At the writing end of a felt-tip pen, this piece holds the nib, joins it to the tube and takes the cap; 90,000 are needed a year. Measured from the tube's lower end (hexagon 7.5 mm across flats, bore 5.8 mm), the ink reservoir starts 5 mm inside, and outside lie the cap's rim at 1 mm, a 6.1 mm groove in its 5.9 mm bore at 4.3 mm, the lip of its inner sealing cup at 14 mm (3.3 mm wide with a 0.3 mm chamfer, narrowing 1:5 towards the tip) and the point of the 2 mm fibre nib at 19.5 mm. A child pulls the cap off by hand, the ink must not dry in a year, air must replace the ink used, and a plywood ring with nodes 7.25 mm apart has to slide from the 7.35 mm cap onto the tube.

Moulded PP can give the barbed spigot, the click and the seal in one piece. The nose that seals lies in the cavity half, so it has no seam; two side slides form the rest of the outside.

The nose tapers 1:5 like the cup and is 0.1 mm larger, over a band of 0.7 mm behind the chamfer. That is little, so both diameters must be held within about 0.05 mm.

The neck is 5.7 mm, loose in the cap. Two pips, 6.1 mm across, snap into the groove and only spring the cap's mouth oval, which takes less force than a full ring. Their slopes are 10 degrees going on and 15 coming off.

The collar grows from 7.25 to 7.5 mm, the tube's width across flats, to ramp the ring's nodes onto the tube. With a top of 7.35 mm, like the cap's rim, the nodes would meet a ledge of 0.075 mm a side, which can shave off some of their grip.

The nib sits in a 1.8 mm bore, 0.2 mm tight, with an air groove beside it. It has no shoulder, so its hold against a hard push is to be tested.

CAD program (CadQuery, mm):

```python
"""Nib holder. z = 0 is the cap's mouth; the collar above it is the black line on the pen. The neck is loose in the cap, so that two pips can spring the mouth oval."""

from math import radians, tan
import cadquery as cq

DRAFT = 0.6                     # degrees, on all mouldings
SEAT_L = 2.8                    # a moulded seat that grips is straight for this length
RING_GRIP = 0.25
COLLAR_D, COLLAR_H = 7.4, 1
BARREL_AF = 7.5
NIB_COLLAR_D = (BARREL_AF - RING_GRIP, BARREL_AF)       # foot and top: a ramp for the ring's nodes, which ends flush with the barrel's flats
SPIGOT_D, SPIGOT_L = 5.9, 5
BARB_D, BARB_L, BARBS_AT = 6.1, 1, (1.2, 2.8)   # two rings on each spigot
PEN_CORE_D = 3.6
NECK_D, NECK_L, NOSE_D, NOSE_ROOT_D, NOSE_L = 5.7, 7, 3.2, 4.6, 7
NIB_D = 2
VENT_W = 0.6
CLICK_D, CLICK_W, CLICK_AT = 6.1, 1.8, 3.3      # two pips on the neck, and the cap's groove
CLICK_HOLD, CLICK_LEAD = 15, 10 # their flanks, degrees
NIB_GRIP = 0.2                  # the nib's fibre gives
LEAD_IN = 0.3


def on_axis(*points):
    """A half section (r, z), revolved about Z."""
    return cq.Workplane("XZ").polyline(points).close().revolve(360, (0, 0, 0), (0, 1, 0))


def taper(length):
    """What the draft takes off a radius over this length."""
    return length * tan(radians(DRAFT))


def spigot_side(root, way):
    """A spigot's outside as (r, z), from its root to its end."""
    r = SPIGOT_D / 2
    barbs = [point for z in BARBS_AT for point in ((r, z - LEAD_IN), (BARB_D / 2, z), (r, z + BARB_L))]
    return [(x, root + way * z) for x, z in ((r, 0), *barbs, (r - LEAD_IN / 2, SPIGOT_L))]


def click(root_d, mouth):
    """The click's section as (r, z), from the nib's side towards the cap's mouth."""
    height, crest = (CLICK_D - root_d) / 2, mouth - CLICK_AT
    return [(root_d / 2, crest - height / tan(radians(CLICK_LEAD))), (CLICK_D / 2, crest), (root_d / 2, crest + height / tan(radians(CLICK_HOLD)))]


top, tip, core, grip = COLLAR_H + SPIGOT_L, -NECK_L - NOSE_L, PEN_CORE_D / 2, (NIB_D - NIB_GRIP) / 2
core_end = SEAT_L - NECK_L

pips = on_axis(*click(NECK_D, 0)).intersect(cq.Workplane("XY").box(CLICK_W, COLLAR_D, 2 * NECK_L))
body = on_axis((grip, tip), (NOSE_D / 2, tip), (NOSE_ROOT_D / 2, -NECK_L), (NECK_D / 2, 2 * LEAD_IN - NECK_L),
               (NECK_D / 2, 0), (NIB_COLLAR_D[0] / 2, 0), (NIB_COLLAR_D[1] / 2, COLLAR_H),
               *spigot_side(COLLAR_H, 1), (core, top), (core - taper(top - core_end), core_end), (grip, tip + SEAT_L))
# air groove beside the nib
vent = cq.Solid.makeCone(VENT_W / 2 - taper(NOSE_L), VENT_W / 2, NOSE_L, cq.Vector(grip, 0, tip), cq.Vector(0, 0, 1))

result = body.union(pips).cut(cq.Workplane(obj=vent))
```
